The lower half of a hand control for a ball launcher is yours. It lies on a table or in the hand, and eight keys above it are pressed with up to 20 N.

Use the joint with the upper half as height zero and the box's middle as origin. The upper half is 143 × 67 mm with 7 mm corners and 2.2 mm walls; inside its edge, except at the +x end, is a rebate 1.1 mm wide and 1.7 mm deep. The circuit board's underside lies at +0.6. Its four 2.7 mm holes are at x = -62 and 39, y = ±24.8, and the upper half has posts for 2.2 mm screws over them. The keys stand at y = 14, every 15.2 mm from x = -59.

At the +x end, a power socket (8 mm) at y = 14 and a cable boot (7 mm neck) at y = -17 are centred on the joint. A switch reaches down to -7.4. Make 12,000 a year.

The switch sets the depth. With 12 mm outside and a 2.2 mm floor, 2.4 mm stays free under its tags for the wires. An open tray like this is a plain ABS moulding, and the joint at mid-height lets each half form half of the two end openings. Socket and cable boot are therefore laid in, not threaded through.

Four posts, 7.8 mm across, carry the board at +0.6 mm. The screws come from below through post and board into the upper half, so the same four close the box and hold the board. Their heads sink into 4.9 mm pockets, and the table isn't scratched.

The posts are 101 mm apart, too far for a board that is pressed between them. Four ribs, 1.6 mm thick, reach up to its underside, each midway between two keys and 7.6 mm from either.

A lip 1 mm thick and 1.5 mm high enters the rebate and lines the halves up. It is left out at the end with the openings. The lower edge is rounded 2.8 mm for the hand.

The model, in CadQuery:

```python
"""Box bottom. Here z = 0 is its underside; the joint, the brief's height zero, is at z = 12."""

import cadquery as cq

DRAFT = 1
SMALL_CLEAR = 2.4
BOOT_D = 7
BOX_L = 143
BOX_W = 67
BOX_SEAM = 12
BOX_WALL = 2.2
BOX_CORNER = 7
KEYS = 8
KEY_PITCH = 15.2
KEY_FIRST = -59
KEY_Y = 14
JACK_Y = 14
BOX_BOOT_Y = -17
BOARD_Z = 12.6
BOX_SCREWS = [(x, y) for x in (-62, 39) for y in (-24.8, 24.8)]
KEY_XS = [KEY_FIRST + k * KEY_PITCH for k in range(KEYS)]
DIGIT_XS = [x + KEY_PITCH / 2 for x in KEY_XS[::2]]


def box_plan(inset=0):
    return (
        cq.Sketch()
        .rect(BOX_L - 2 * inset, BOX_W - 2 * inset)
        .vertices()
        .fillet(BOX_CORNER - inset)
        .reset()
    )


def box_body(inset=0):
    """The half from the seam down to the underside."""
    seam = cq.Plane(origin=(0, 0, BOX_SEAM), xDir=(1, 0, 0), normal=(0, 0, -1))
    return (
        cq.Workplane(seam)
        .placeSketch(box_plan(inset))
        .extrude(BOX_SEAM - inset, taper=DRAFT)
        .faces(cq.selectors.DirectionMinMaxSelector(cq.Vector(0, 0, 1), False))
        .edges()
        .fillet(2.8 - inset)
    )


def box_openings():
    return (
        cq.Workplane("YZ", origin=(BOX_L / 2 - 5, 0, BOX_SEAM))
        .moveTo(JACK_Y, 0)
        .circle(8.1 / 2)
        .moveTo(BOX_BOOT_Y, 0)
        .circle((BOOT_D + 0.1) / 2)
        .extrude(8)
    )


def box_lip(inset, height):
    seam = cq.Workplane("XY", origin=(0, 0, BOX_SEAM))
    inside = seam.placeSketch(box_plan(BOX_WALL)).extrude(height)
    end = seam.center(BOX_L / 2, 0).rect(2 * BOX_CORNER + 4 * inset, BOX_W).extrude(height)
    return seam.placeSketch(box_plan(inset)).extrude(height).cut(inside).cut(end)


def box_pockets():
    return cq.Workplane("XY").pushPoints(BOX_SCREWS).circle(4.9 / 2).extrude(BOARD_Z - 2.5, taper=DRAFT)


bottom = box_body().cut(box_body(BOX_WALL)).union(box_lip(1.2, 1.5))

bosses = (
    cq.Workplane("XY", origin=(0, 0, 1))
    .pushPoints(BOX_SCREWS)
    .circle(7.8 / 2)
    .extrude(BOARD_Z - 1, taper=DRAFT)
)
screw_holes = cq.Workplane("XY").pushPoints(BOX_SCREWS).circle(SMALL_CLEAR / 2).extrude(BOARD_Z)
bottom = bottom.union(bosses).cut(screw_holes)

# ribs under the board, each midway between two keys
ribs = (
    cq.Workplane("XY", origin=(0, 0, 1))
    .pushPoints([(x, KEY_Y) for x in DIGIT_XS])
    .rect(1.6, 8)
    .extrude(BOARD_Z - 1, taper=DRAFT)
)
bottom = bottom.union(ribs).cut(box_pockets()).cut(box_openings())

result = bottom
```
